Your part carries one front motor of a 7-inch quadcopter. Measure in mm from the body's centre, x outward, y forward.

The motor's axis is at (121.5, 56). It stands on top, held from below by four M3 screws on a 19 mm circle at 45 degrees to the arm. Its bell is 33.4 mm across, and a key must reach its central screw from underneath. Two body plates clamp the root from above and below, with M3 screws at (32.6, 40) and at (0, 34). The second lies on the seam with the opposite arm. A screw head, 5.5 mm across and 3 mm high, hangs from the upper plate at (15.5, 36). Three 2.2 mm leads run side by side along the top.

Full lift is 24 N, with 0.32 N m about the motor's axis. Crashes break these, so a spare must be cheap and should fit either side. 3,000 a year, for outdoor use.

Cheap spares and flat neighbours point to a flat arm routed from phenolic sheet. With no feature on either face, the same piece turned over serves the other side.

The arm is 6 mm thick and about 12 mm wide. Its axis runs through the root screw, 90 mm from the motor. There 24 x 90 = 2,160 N mm acts on 9 mm of width beside the hole: 2,160 / (9 x 6² / 6) = 40 MPa. At 10 GPa it bends about 2.7 mm under full lift. Carbon would be much stiffer, but too dear for a part that crashes use up.

A 5.6 mm hole fits over the hanging screw head and, with the root screw, stops the arm from turning. The end is cut 0.15 mm short of the centreline, so that opposite arms never push each other apart.

The motor pad has a 7.6 mm central hole for the key. It runs on to 30 mm beyond the axis, almost 14 mm past the bell, and so shields the bell from knocks along the arm.

The part in FreeCAD (millimetres):

```python
"""Front arm, as it lies on the right. The origin is on the motor's axis at the arm's underside, not at the body's centre; x runs outward along the arm, which points 10.3 degrees forward, and z up."""

import math
import FreeCAD as App
import Part
from FreeCAD import Vector

M3_CLEAR = 3.2
ARM_T = 6
FRONT_MOTOR, FRONT_SWEEP = (121.5, 56), 10.3
FRONT_ROOT = (32.6, 40)
FRONT_CENTRE = (0, 34)
FRONT_POST = (15.5, 36)
HEAD_HOLE = 5.6
MOTOR_CIRCLE, MOTOR_RELIEF = 19, 7.6  # four M3 on a 19 circle
MOTOR_PAD = [(-19.5, 5.8, 14), (-8.3, 12.4, 6), (0, 10.7, 16), (7.6, 12.9, 6), (17, 7.4, 25), (30.4, 3.9, 4.2)]
PAD_WINDOW = [(11.3, 4.9, 2), (11.3, -4.9, 2), (23, 0, 2)]
ARM_GAP = 0.3  # between left and right arm
FRONT_ARM_ROOT = [(31, 33.4, 20), (20, 27, 6), (ARM_GAP / 2, 27, 1), (ARM_GAP / 2, 41, 1), (19.5, 43.8, 10)]


def bends(corners):
    """For each corner (point, radius): where its arc starts, its middle and where it ends."""
    out = []
    for k, (at, radius) in enumerate(corners):
        back, ahead = ((corners[(k + step) % len(corners)][0] - at).normalize() for step in (-1, 1))
        half = back.getAngle(ahead) / 2
        reach = radius / math.tan(half)
        out.append((at + back * reach, at + (back + ahead).normalize() * (radius / math.sin(half) - radius), at + ahead * reach))
    return out


def outline(corners):
    """A face of straight lines and arcs from corners (x, y, radius)."""
    arcs = bends([(Vector(x, y, 0), radius) for x, y, radius in corners])
    edges = []
    for (start, middle, end), following in zip(arcs, arcs[1:] + arcs[:1]):
        edges.append(Part.Arc(start, middle, end).toShape())
        if (following[0] - end).Length > 1e-6:
            edges.append(Part.LineSegment(end, following[0]).toShape())
    return Part.Face(Part.Wire(edges))


def shifted(corners, y, flip_x=1, flip_y=1):
    return [(a * flip_x, y + b * flip_y, radius) for a, b, radius in corners]


def square(side, y=0):
    return [(a * side / 2, y + b * side / 2) for b in (1, -1) for a in (-1, 1)]


def on_arm(point, motor, sweep):
    """A place on the frame, seen from an arm's motor."""
    offset = Vector(point[0] - motor[0], point[1] - motor[1], 0)
    local = App.Rotation(Vector(0, 0, 1), -sweep).multVec(offset)
    return (local.x, local.y, *point[2:])


def hole(radius, at=(0, 0)):
    """A drill from the arm's top down to its underside."""
    return Part.makeCylinder(radius, ARM_T, Vector(at[0], at[1], ARM_T), Vector(0, 0, -1))


MOTOR_HOLES = square(MOTOR_CIRCLE / math.sqrt(2))
motor = FRONT_MOTOR
sweep = FRONT_SWEEP
root = FRONT_ARM_ROOT
root_screw = FRONT_ROOT
post = FRONT_POST
centre_screw = FRONT_CENTRE

up = Vector(0, 0, ARM_T)
part = outline(MOTOR_PAD + shifted(MOTOR_PAD[::-1], 0, 1, -1) + [on_arm(corner, motor, sweep) for corner in root]).extrude(up)
cuts = [outline(PAD_WINDOW).extrude(up), hole(MOTOR_RELIEF / 2)]
for at in MOTOR_HOLES + [on_arm(screw, motor, sweep) for screw in (root_screw, centre_screw)]:
    cuts.append(hole(M3_CLEAR / 2, at))
cuts.append(hole(HEAD_HOLE / 2, on_arm(post, motor, sweep)))  # the post screw's head keys the arm

result = part.cut(cuts).removeSplitter()
Part.show(result)
```
